Needed: 3,000 levers a year for quarter-turn coolant valves mounted overhead. Distances are along the lever from the valve stem's axis.

- It is pressed into a stainless hub. The hole is 11.5 mm in diameter, starts at 7 mm and opens at the hub's surface at 19 mm. It must neither turn nor pull out.
- A soft grip, 11.6 mm bore and 53 mm deep inside, with a floor 3 mm thick, is stretched over the far end. A ring inside it, 10.6 mm in diameter and about 3 mm wide, starts 5 mm from its floor and must catch.
- Turning the valve may take 10 N·m, with at most 100 N from a hand at the grip's middle.
- Someone may lean 200 N on the grip's end without bending the lever.
- The lever should stand out dark against bright pipework. Indoor air, some drips.

At 100 N the hand must be at least 100 mm out. I end the lever at 142 mm, which puts the middle of the grip at 117 mm and the force at 85 N.

A plain round bar is enough. It is 12 mm in diameter, so the 11.6 mm grip stretches onto it. The weakest place is the shank at the hub's mouth: 200 N on the grip's end, 126 mm away, gives 25 N·m, and 25,200 / (π × 11.05³ / 32) = 190 MPa, taken at the roots of the knurl. Stainless 304 has about 205 MPa proof stress, so it holds, but only just.

The shank is turned to 11.3 mm and knurled at 0.5 mm pitch, which raises it to 11.55 mm for a press fit and leaves about 11.05 mm at the roots. It has a tapered lead-in. Near the far end a groove 11 mm across and 3.15 mm wide catches the grip's ring, and the tip is chamfered so that the grip starts easily.

Black powder coat gives the contrast. The shank is masked, since coating there would spoil the fit.

CAD program (CadQuery, mm):

```python
"""Lever."""

import cadquery as cq

LEVER_D = 12
LEVER_END = 142
SHANK_HOLE, SHANK_PRESS, SHANK_FROM, SHANK_L = 11.5, 0.05, 7, 12.5  # the shank is knurled
GRIP_D = 17
KEEP_D, KEEP_AT, KEEP_W = 11, 5, 3.15  # a ring in the grip drops into this groove near the lever's end


def section(*points):
    """Half the section of a round piece, from (diameter, z) corners."""
    return cq.Workplane("XZ").polyline([(d / 2, z) for d, z in points]).close()


def make_ring(outside, bore, thickness):
    return cq.Workplane("XY").circle(outside / 2).circle(bore / 2).extrude(thickness)


LEVER_SHANK = [(SHANK_HOLE - 1, SHANK_FROM), (SHANK_HOLE + SHANK_PRESS, SHANK_FROM + 1.5), (SHANK_HOLE + SHANK_PRESS, SHANK_FROM + SHANK_L + 1),
               (LEVER_D, SHANK_FROM + SHANK_L + 3)]

lever = (
    section((0, SHANK_FROM), *LEVER_SHANK, (LEVER_D, LEVER_END - 1), (LEVER_D - 2, LEVER_END), (0, LEVER_END))
    .revolve(360, (0, 0, 0), (0, 1, 0))
    .cut(make_ring(GRIP_D, KEEP_D, KEEP_W).translate((0, 0, LEVER_END - KEEP_AT - KEEP_W)))
)

result = lever
```
